Two tubular rods keep a robot's wrist level. Each end needs a bearing housing.

Datum is the bearing's centre, with the rod along x:
- Spherical roller bearing, 90 mm outside and 23 mm wide, held axially by a 90 mm bore circlip; greased through its outer ring from an M6 nipple.
- On one side a lip seal, 80 mm outside and 8 mm wide, runs on a spacer on the pin.
- On the other side the pin's lock nut carries a rubber ring, whose lip runs in the 90 mm bore outside the circlip, 20 to 21 mm from the centre.
- The rod is a steel tube, 50 mm outside with a 5 mm wall, starting at x = 110 mm.
- Centres of one rod's two bearings must be exact, 1,280 or 1,350 mm apart.
- Pull and push about 10 kN standing; allow 25 kN in motion.
- Wash-down in a press shop.
- 1,200 a year; welders are scarce.

The eye must weld well to a steel tube, so it is S355. I flame cut it from 50 mm plate, which gives the whole outline in one cut: a 120 mm ring with a 52 mm neck.

A 39.6 mm spigot, 25 mm long, is milled on the neck. It enters the tube's 40 mm bore and lines the two up, so the welder has only one round seam to lay. That seam needs a groove: the neck of 52 by 50 mm is flush with the tube above and below and only 1 mm proud at the sides. On a square tube end, a fillet would find a ledge only towards the neck's four corners; elsewhere the weld would join only part of the 5 mm wall. I therefore ask the tube's designer to bevel both its ends at 45 degrees through 4 mm of the wall. The 1 mm that is left butts on the neck and melts into the weld, which the spigot backs.

Welding pulls the rod out of length. The bearing seats are therefore bored afterwards, both in one jig, and the jig sets the centres.

The seat is 89.96 mm, a light press fit. The bearing sits centrally against a step down to the 80 mm throat, where the seal goes, and the circlip holds its other face. The seal is pressed in from the bearing's side, and its rubber is some 0.3 mm larger than the throat. A sharp edge at the step would shave it, so the throat opens there to 80.7 mm, with a lead-in 1 mm long at 20 degrees. The ring is 15 mm thick beside the bearing. The two sides together have about 1,600 mm², so 25 kN pulls them with some 16 MPa. The nipple's hole enters at the end away from the rod.

The part in CadQuery (millimetres):

```python
"""Rod eye."""

import math
import cadquery as cq

LEAD_IN = 0.8
SEAL_LEAD_IN, SEAL_LEAD_ANGLE = 1, 20  # length and slope
RING_PRESS = 0.04
CIRCLIPS = {70: (73, 2.5), 90: (93.5, 3), 110: (114, 4)}  # DIN 472, by bore: groove and thickness
EYE_D = 120
EYE_T = 50
EYE_NECK = 110
EYE_SPIGOT = 25
EYE_THROAT = 80
ROD_D = 50
ROD_WALL = 5
EYE_BEARING = (50, 90, 23)
ROD_NIPPLE = 6

# eye and neck
part = (
    cq.Workplane("XY")
    .circle(EYE_D / 2)
    .extrude(EYE_T / 2, both=True)
    .union(cq.Workplane("XY").box(EYE_NECK, ROD_D + 2, EYE_T).translate((EYE_NECK / 2, 0, 0)))
    .edges("|Z")
    .edges("<X")
    .fillet(30)
)

# spigot: it backs the weld in the groove that the tube's bevelled end leaves
spigot = (
    cq.Workplane("YZ", origin=(EYE_NECK, 0, 0))
    .circle((ROD_D - 2 * ROD_WALL - 0.4) / 2)
    .extrude(EYE_SPIGOT)
)

# throat and bearing seat
top, shoulder = EYE_T / 2, EYE_BEARING[2] / 2
throat_r = EYE_THROAT / 2
flare = SEAL_LEAD_IN * math.tan(math.radians(SEAL_LEAD_ANGLE))
seat_r = (EYE_BEARING[1] - RING_PRESS) / 2
bore = (
    cq.Workplane("XZ")
    .polyline([
        (0, -top - 0.5),
        (throat_r, -top - 0.5),
        (throat_r, -shoulder - SEAL_LEAD_IN),
        (throat_r + flare, -shoulder),
        (seat_r, -shoulder),
        (seat_r, top - LEAD_IN),
        (seat_r + LEAD_IN, top),
        (0, top),
    ])
    .close()
    .revolve(360, (0, 0), (0, 1))
)

# circlip groove
groove_d, circlip_t = CIRCLIPS[EYE_BEARING[1]]
groove = cq.Workplane("XY", origin=(0, 0, shoulder)).circle(groove_d / 2).extrude(circlip_t + 0.15)

# grease nipple
nipple = (
    cq.Workplane("YZ", origin=(-EYE_D / 2, 0, 0))
    .circle(ROD_NIPPLE / 2)
    .extrude((EYE_D - EYE_BEARING[1]) / 2 + 1)
)

result = part.union(spigot).cut(bore).cut(groove).cut(nipple)
```
